A robot's paint tank rolls out like a drawer for filling. It stands on two of these runners, which must be interchangeable.

Datum: the runner's underside and its back end.

- The tank is 650 mm deep, made of stainless 304, and its floor is 100 mm above the rollers.
- Rollers are 38 mm in diameter at 100 mm pitch. Side guides stand 52.2 mm apart.
- Full load is about 950 N on each runner. Drawn out, 300 mm hangs beyond the last roller.
- An M10 bolt crosses the runner 25 mm up and 30 mm from the back, with a stop sleeve on each side.
- A clamp presses on the inner side with 1.4 kN through a 22 mm pad. Its 10 mm nose enters the runner 22 mm up and 510 mm from the back, and needs 2.5 mm of room all round.
- Guides, bolt and clamp are at the right runner only, seen from the front, where the tank comes out. The left runner just rolls.
- Paint and washing water.
- 60 a year.

Rectangular tube does this with two saw cuts and two drilled positions. I take 304, 100 × 50 × 3 mm, cut to the tank's 650 mm. It welds straight to the tank and does not rust where paint is washed off.

The 100 mm side stands upright and sets the tank's height. The 50 mm side leaves 2.2 mm between the guides.

Drawn out, the overhang carries 950 × 300 / 650 = 438 N at 150 mm, or 66 N·m. The tube's modulus is about 22,000 mm³, so the stress is 3 MPa. The height, not the strength, decides the section.

An 11 mm hole passes through both walls for the stop bolt. The clamp's hole is 15 mm, which gives its nose the 2.5 mm all round, and goes through one wall only. The pad still bears on a ring of about 200 mm², or 7 MPa. Both runners get the same holes, so one part serves either side; on the left the holes stay empty.

The part in CadQuery (millimetres):

```python
"""Runner of the paint tank. Origin in the middle of the tube, y toward the back, z up: the underside is at z = -50 and the back end at y = 325.
The clamp's hole is in the wall at -x, the inner side of the right runner."""

import cadquery as cq

LOW = 320
POST_WALL = 3
TRACK_X = 268
TRACK_W = 280
ROLLER_D = 38
ROLLER_Z = 305
SKID_W = 50
SKID_H = 100
SKID_Z = ROLLER_Z + ROLLER_D / 2
PLUNGER_H = 26
PLUNGER_NOSE_D = 10
STOP_BOLT_Y = 150
STOP_BOLT_Z = SKID_Z + 25
PLUNGER_Z, TANK_PLAY = LOW + PLUNGER_H, 2.5  # room all round the clamp's nose, so that the rollers alone carry the tank
TANK_W = 650
TANK_Y = -470
CLAMP_AT = (TRACK_X - TRACK_W / 2 - 30, -330)
CLEAR = {3: 3.4, 4: 4.5, 5: 5.5, 6: 6.6, 8: 9, 10: 11, 12: 13, 16: 17.5}


def rounded_bar(w, h, r):
    return cq.Workplane("XY").box(w, TANK_W, h).edges("|Y").fillet(r)


def box_section(w, h, wall):
    return rounded_bar(w, h, 1.5 * wall).cut(rounded_bar(w - 2 * wall, h - 2 * wall, 0.5 * wall))


y, z = TANK_Y + TANK_W / 2, SKID_Z + SKID_H / 2
inner_side = cq.Workplane("YZ", origin=(-SKID_W / 2, 0, 0))

bolt_hole = inner_side.center(STOP_BOLT_Y - y, STOP_BOLT_Z - z).circle(CLEAR[10] / 2).extrude(SKID_W)
clamp_hole = (
    inner_side.center(CLAMP_AT[1] - y, PLUNGER_Z - z)
    .circle(PLUNGER_NOSE_D / 2 + TANK_PLAY)
    .extrude(POST_WALL)
)

skid = box_section(SKID_W, SKID_H, POST_WALL).cut(bolt_hole).cut(clamp_hole)

result = skid
```
